- Closes the palm side of a robot hand and carries one end of the thumb's pivot post.
- Datum: the wrist pin's axis; u toward the fingers, w toward the thumb, v toward the palm.
- Sits on three posts at v = 14 mm, held by M3 screws: two at u = 48, w = ±43, and the thumb's at u = 48, w = 76.
- The thumb loads its post with up to about 250 N when it is held open, shared with the plate on the hand's back. The post is 25.5 mm long between the plates, and the thumb's middle is 6 mm from the back one.
- Four finger horns swing through this plate's level between u = 105 and 135 mm.
- The wrist bends 40° each way; forearm parts reach u = 21.
- Must serve a left and a right hand. 10 a year.

The plate works almost wholly in its own plane, so thin flat sheet is enough. I laser-cut it from 2 mm 6061-T6 and tumble the edges, since people touch the palm. With no folds or countersinks it can be turned over, and one part serves both hands.

The thumb sits close to the hand's back, so this plate takes only 250 x 6 / 25.5 = 59 N. Against a 3 mm screw in 2 mm of metal that is 10 MPa of bearing pressure.

The main field runs from u = 24 to 88 and is 100 mm wide. It stops 17 mm short of the finger horns, which would otherwise strike its edge, and begins 3 mm beyond the forearm's parts. A rounded lobe reaches out to w = 84 round the thumb post, with over 6 mm of metal beyond the hole.

All three holes are 3.2 mm. Four windows of 26 x 12 mm lie in line with the fingers, and a 16 mm wide notch opens the wrist edge.

The model, in CadQuery:

```python
"""Palm plate. x is u and z is w, from the wrist pin's axis; y = 0 is the middle of the sheet, at v = 15 mm."""

import cadquery as cq

PALM = 120
FINGERS = (-39, -13, 13, 39)
PIVOT = 3.2
PALM_T = 2
PALM_POSTS = [(48, -43), (48, 43)]
THUMB_AT = (48, 76)


def outline(points, t):
    """A polygonal plate in the xz plane; the third number rounds that corner."""
    plate = cq.Workplane("XZ").polyline([(x, z) for x, z, r in points]).close().extrude(t / 2, both=True)
    for x, z, r in points:
        plate = plate.edges(cq.selectors.NearestToPointSelector((x, 0, z))).fillet(r)
    return plate


def make_palm_plate():
    plate = outline([(24, -50, 3), (PALM - 32, -50, 3), (PALM - 32, 50, 6), (68, 56, 10), (56, 84, 6), (38, 84, 6), (24, 56, 8), (24, 8, 1), (44, 8, 2), (44, -8, 2), (24, -8, 1)], PALM_T)
    holes = cq.Workplane("XZ").pushPoints([*PALM_POSTS, THUMB_AT]).circle(PIVOT / 2).extrude(PALM_T, both=True)
    x0, x1 = 56, PALM - 38
    windows = (
        cq.Workplane("XZ")
        .pushPoints([((x0 + x1) / 2, w) for w in FINGERS])
        .rect(x1 - x0, 12)
        .extrude(PALM_T, both=True)
        .edges("|Y")
        .fillet(3)
    )
    return plate.cut(holes).cut(windows)


result = make_palm_plate()
```
